- Fixed half of a small gate that swings an electrode holder aside. Datum: holder's rotary axis; z = 0 on the table behind; x along the hinge.
- Table: M3 threads at x ±12.7, y -3.4 and 12.4.
- Leaf: 60 × 53.5 mm, lies at z = 4.5 when shut. Its round middle knuckle, 8 mm across and 19.34 mm long, turns on a 4 × 40 mm pin at y -22.75, z 4.5, between two 0.3 mm shims. The pin must come out by hand.
- Leaf's tongue: x ±8.1, from y 19.1 outward, down to z 0.5. An M3 thumbscrew along x at y 23.3, z 6.1 locks it, from either end.
- Beside tongue and knuckle the leaf leaves room up to z 8.65.
- Load: 0.5 kg, 40 mm in front of the table.
- 300 a year.

The leaf lies flat on this plate, so all screws to the table are countersunk, and 4.5 mm is enough for an M3 head. There are six holes, in three rows, of which four are used. The plate is milled from 6061-T6, and it has the leaf's outline.

Two knuckles of 4 mm radius stand 20 mm apart, which takes the leaf's knuckle and both shims with 0.06 mm of play. The 4.02 mm bore runs in from one end only, and an M5 set screw behind the pin keeps it in. With a blind bore the pin couldn't be removed by hand even with that screw out: it lies 5 mm down, the bore opens upward in use, and there is nothing to grip. So a 2 mm hole on the same axis runs in from the other end, 14.3 mm long to meet the bore. A thin rod pushed 30 mm into it brings the pin 10 mm out of the plate, where fingers can take it.

On the other edge a 17 mm notch receives the tongue between two ears that rise to z = 8.5. Each ear is drilled for the thumbscrew, so it can enter from either end. Only the inner 7 mm is threaded; the rest is 3.2 mm clear, which saves turns. That hole leaves just 0.8 mm of metal above it, the thinnest place in the plate.

CAD program (build123d, mm):

```python
"""Gate plate."""

from build123d import *

DOWN = (0, 0, -1)
AHEAD = (1, 0, 0)
BACK = (-1, 0, 0)
ON_Z = (Align.CENTER, Align.CENTER, Align.MIN)
PITCH = {2: 0.4, 2.5: 0.45, 3: 0.5, 5: 0.8}
CLEAR = {2: 2.4, 2.5: 2.9, 3: 3.4}
SUNK_HEAD = {2: 4.5, 3: 6.7}
GRID = 31.75
CORNER_R = 1.6
GATE_L = 60
GATE_W = 53.5
GATE_SHIFT = 4.5
PLATE_T = 4.5
KNUCKLE_R = 4
KNUCKLE_GAP = 20
HINGE_D = 4
HINGE_L = 40
HINGE_BORE, HINGE_SCREW = HINGE_D + 0.02, (5, 5)  # the pin slides in by hand, under a set screw with thread lock
HINGE_Y, KNUCKLE_TOP = KNUCKLE_R - GATE_W / 2, PLATE_T + KNUCKLE_R
HINGE_DEPTH, HINGE_THREAD = HINGE_SCREW[1] + HINGE_L + 0.7, 6.2
HINGE_PUSH_D = 2  # through this hole a thin rod pushes the pin out
LATCH_Y, LATCH_AXIS, NOTCH_W, NOTCH_Y, EAR_CHAMFER = 19.6, (23.3, 6.1), 17, 17.6, 0.6  # the leaf's tongue enters a notch between two ears
EAR_L = (GATE_L - NOTCH_W) / 2
LATCH_THREAD = 7
LATCH_CLEAR = 3.2
GATE_ROWS, GATE_COLUMNS = (-12.7, 0, 12.7), (-GRID / 4, GRID / 4)
THUMB_D = 3


def spots(xs, ys, z):
    return [(x, y, z) for x in xs for y in ys]


def both(size):
    return (-size, size)


def at(point, way):
    """The place at a point whose z axis points the given way."""
    return Plane(origin=point, z_dir=way).location


def drill(points, d, depth, way=DOWN):
    with Locations(*[at(p, way) for p in points]):
        Cylinder(d / 2, depth, align=ON_Z, mode=Mode.SUBTRACT)


def tap(points, d, depth, way=DOWN):
    """Blind threads, drilled two pitches deeper than they are tapped."""
    drill(points, d, depth, way)
    drill(points, d - PITCH[d], depth + 2 * PITCH[d], way)


def countersink(points, d, depth, way=DOWN):
    drill(points, CLEAR[d], depth, way)
    with Locations(*[at(p, way) for p in points]):
        Cone(SUNK_HEAD[d] / 2 + 0.05, 0.05, SUNK_HEAD[d] / 2, align=ON_Z, mode=Mode.SUBTRACT)


def block(xs, ys, zs, r=0, mode=Mode.ADD):
    """A block between the given limits; r rounds its upright edges."""
    with BuildSketch(Plane.XY.offset(min(zs))) as plan:
        with Locations((sum(xs) / 2, sum(ys) / 2)):
            size = abs(xs[1] - xs[0]), abs(ys[1] - ys[0])
            RectangleRounded(*size, r) if r else Rectangle(*size)
    extrude(plan.sketch, abs(zs[1] - zs[0]), mode=mode)


def pocket(xs, ys, zs, r=0):
    block(xs, ys, zs, r, Mode.SUBTRACT)


def rod(y, z, r, xs, mode=Mode.ADD):
    with Locations(at((xs[0], y, z), AHEAD)):
        Cylinder(r, xs[1] - xs[0], align=ON_Z, mode=mode)


GATE_HOLES, GATE_SCREWS = (spots(rows, [GATE_SHIFT + y for y in GATE_COLUMNS], PLATE_T) for rows in (GATE_ROWS, GATE_ROWS[::2]))

edge = -GATE_W / 2
with BuildPart() as plate:
    block(both(GATE_L / 2), both(GATE_W / 2), (0, PLATE_T))
    rod(HINGE_Y, PLATE_T, KNUCKLE_R, both(GATE_L / 2))
    pocket(both(KNUCKLE_GAP / 2), (edge - 5, HINGE_Y + KNUCKLE_R + 0.8), (0, KNUCKLE_TOP), CORNER_R)
    pocket(both(NOTCH_W / 2), (NOTCH_Y, GATE_W), (0, PLATE_T), CORNER_R)
    for side in (-1, 1):
        with BuildSketch(Plane.XY.offset(PLATE_T)) as ear:
            with Locations((side * (NOTCH_W / 2 + EAR_L / 2), (LATCH_Y + GATE_W / 2) / 2)):
                Rectangle(EAR_L, GATE_W / 2 - LATCH_Y)
            chamfer(ear.vertices().sort_by_distance((0, 0))[0], EAR_CHAMFER)
        extrude(amount=KNUCKLE_R)
        drill([(side * GATE_L / 2, *LATCH_AXIS)], THUMB_D, EAR_L, (-side, 0, 0))
        drill([(side * GATE_L / 2, *LATCH_AXIS)], LATCH_CLEAR, EAR_L - LATCH_THREAD, (-side, 0, 0))
    drill([(GATE_L / 2, HINGE_Y, PLATE_T)], HINGE_BORE, HINGE_DEPTH, BACK)
    drill([(-GATE_L / 2, HINGE_Y, PLATE_T)], HINGE_PUSH_D, GATE_L - HINGE_DEPTH, AHEAD)
    tap([(GATE_L / 2, HINGE_Y, PLATE_T)], HINGE_SCREW[0], HINGE_THREAD, BACK)
    countersink(GATE_HOLES, 3, PLATE_T)

result = plate.part
```
